A pneumatic cylinder's rod carries 804 N in push and 691 N in pull at up to 1 m/s, partly out in the open. All lengths run from its front shoulder. Ahead of it the customer needs an M10 x 1.25 threaded end 22 mm long, and behind it flats for a 10 mm spanner. Fully retracted, the rod seal begins 8 mm behind the shoulder, followed by a 12.02 mm bush. An aluminium piston with a 9 mm bore sits from 137 to 204 mm, sealed by an O-ring 7 x 1.2 mm. An M8 lock nut 8 mm high clamps it with 4.4 kN at 20 °C. The cylinder's end wall is at 220 mm. 20,000 a year.

The seal needs a hard, smooth surface that doesn't rust, so the rod is cut from ground and roller-burnished stainless 420 bar. Only its ends are turned and milled, and the skin between them stays. At 11.975 mm it has 0.045 mm of play in the bush.

The front end is reduced to 11.4 mm and carries the flats. A ramp returns to full diameter at 7.4 mm, so the seal at 8 mm always rests on whole bar, and assembly doesn't cut it.

At 137 mm the rod steps down to an 8.96 mm shank, whose shoulder takes the piston's push. The O-ring groove is 7.1 mm in diameter, which squeezes the cord by 21%. The weakest section is the 6.4 mm neck before the M8 thread. At 20 °C, clamp and pull together give at most 5.1 kN / 32 mm² = 159 MPa. Its round corners keep the stress from peaking. The rod ends at 214.5 mm, clear of the end wall.

The model, in CadQuery:

```python
"""Piston rod."""

import cadquery as cq

STROKE = 100
BODY_L = 94 + STROKE
CAP_L = 26
BARREL_L = BODY_L - 2 * CAP_L
STAND_OUT = 26
FRONT_CUSHION = 17
REAR_CUSHION = 12
EDGE = 0.3
SPIGOT_L = 6
SPIGOT_END = CAP_L + SPIGOT_L
KEEPER_T = 1.2
COLLAR_GROOVE_W = 3.5
COLLAR_GROOVE_AT = SPIGOT_END - KEEPER_T - COLLAR_GROOVE_W
ROD_D = 12
PISTON_L = 25
PISTON_BORE = 9
BUMPER_T = (BARREL_L - STROKE - 2 * SPIGOT_L - PISTON_L) / 2
COLLAR_LIP_AT = 2.7
SPEAR_TAPER_L = 2
SPEAR_BASE = PISTON_L / 2 + BUMPER_T + (SPIGOT_END - COLLAR_GROOVE_AT - COLLAR_LIP_AT) + SPEAR_TAPER_L
FRONT_SPEAR_END = SPEAR_BASE + FRONT_CUSHION
REAR_SPEAR_END = SPEAR_BASE + REAR_CUSHION
PISTON_AT = BODY_L - SPIGOT_END - BUMPER_T - PISTON_L / 2
ROD_RUN_D = ROD_D - 0.025  # ground and roller-burnished bar, 12 f7
ROD_THREAD_D = 10
ROD_THREAD_L = 22
ROD_TIP_CHAMFER, ROD_NECK_D, ROD_NECK_L = 1.5, 8.2, 3
ROD_CENTRE_D = 3.5
ROD_END_D, ROD_END_L, ROD_RAMP_L = 11.4, 6.6, 0.8
ROD_FLATS, ROD_FLATS_L, ROD_FLATS_R = 10, 6.8, 2
ROD_STEP_AT = STAND_OUT + PISTON_AT - FRONT_SPEAR_END
SHANK_D = PISTON_BORE - 0.04
NUT_AT = STAND_OUT + PISTON_AT + REAR_SPEAR_END
SHANK_GROOVE_D, SHANK_GROOVE_W, SHANK_GROOVE_AT = 7.1, 1.6, NUT_AT - 12
NUT_D = 8
NUT_PITCH = 1.25
NUT_H = 8
SHANK_END, ROD_TAIL = NUT_AT - 4, NUT_AT + NUT_H + 2 * NUT_PITCH
TAIL_NECK_D, TAIL_NECK_L, TAIL_NECK_R, TAIL_CHAMFER = 6.4, 3.5, 1, 0.9  # round-cornered thread relief

AXIS = (0, 0, 0), (0, 1, 0)


def half_section(*points):
    """Half the section of a round piece, from (diameter, z) points."""
    return cq.Workplane("XZ").polyline([(d / 2, z) for d, z in points]).close()


def band(inner, outer, start, width):
    """Half the section of a plain ring or groove."""
    return half_section((inner, start), (outer, start), (outer, start + width), (inner, start + width))


run_out = (ROD_THREAD_D - ROD_NECK_D) / 2
rod = half_section(
    # Rod end: centre, thread, neck, shoulder and the ramp that spares the seal
    (0, ROD_CENTRE_D / 2 - ROD_THREAD_L), (ROD_CENTRE_D, -ROD_THREAD_L),
    (ROD_THREAD_D - 2 * ROD_TIP_CHAMFER, -ROD_THREAD_L), (ROD_THREAD_D, ROD_TIP_CHAMFER - ROD_THREAD_L),
    (ROD_THREAD_D, -ROD_NECK_L - run_out), (ROD_NECK_D, -ROD_NECK_L), (ROD_NECK_D, 0),
    (ROD_END_D - 2 * EDGE, 0), (ROD_END_D, EDGE), (ROD_END_D, ROD_END_L), (ROD_RUN_D, ROD_END_L + ROD_RAMP_L),
    # Piston end: shoulder, shank, neck and thread
    (ROD_RUN_D, ROD_STEP_AT), (SHANK_D, ROD_STEP_AT), (SHANK_D, SHANK_END - ROD_RAMP_L),
    (NUT_D, SHANK_END), (NUT_D, ROD_TAIL - TAIL_CHAMFER), (NUT_D - 2 * TAIL_CHAMFER, ROD_TAIL),
    (ROD_CENTRE_D, ROD_TAIL), (0, ROD_TAIL - ROD_CENTRE_D / 2),
).revolve(360, *AXIS)

tail_neck = (
    cq.Sketch()
    .push([((TAIL_NECK_D + ROD_D) / 2, SHANK_END + TAIL_NECK_L / 2)])
    .rect(ROD_D, TAIL_NECK_L)
    .reset()
    .vertices()
    .fillet(TAIL_NECK_R)
)
rod = rod.cut(cq.Workplane("XZ").placeSketch(tail_neck).revolve(360, *AXIS))
rod = rod.cut(
    band(SHANK_GROOVE_D, ROD_D, SHANK_GROOVE_AT - SHANK_GROOVE_W / 2, SHANK_GROOVE_W).revolve(360, *AXIS)
)

# Spanner flats
flat = (
    cq.Sketch()
    .rect(ROD_D, ROD_FLATS_L + ROD_NECK_L)
    .vertices()
    .fillet(ROD_FLATS_R)
)
for way in (-1, 1):
    rod = rod.cut(
        cq.Workplane("YZ", origin=(0, way * (ROD_FLATS + ROD_D) / 2, (ROD_FLATS_L - ROD_NECK_L) / 2))
        .placeSketch(flat)
        .extrude(ROD_D / 2, both=True)
    )

result = rod
```
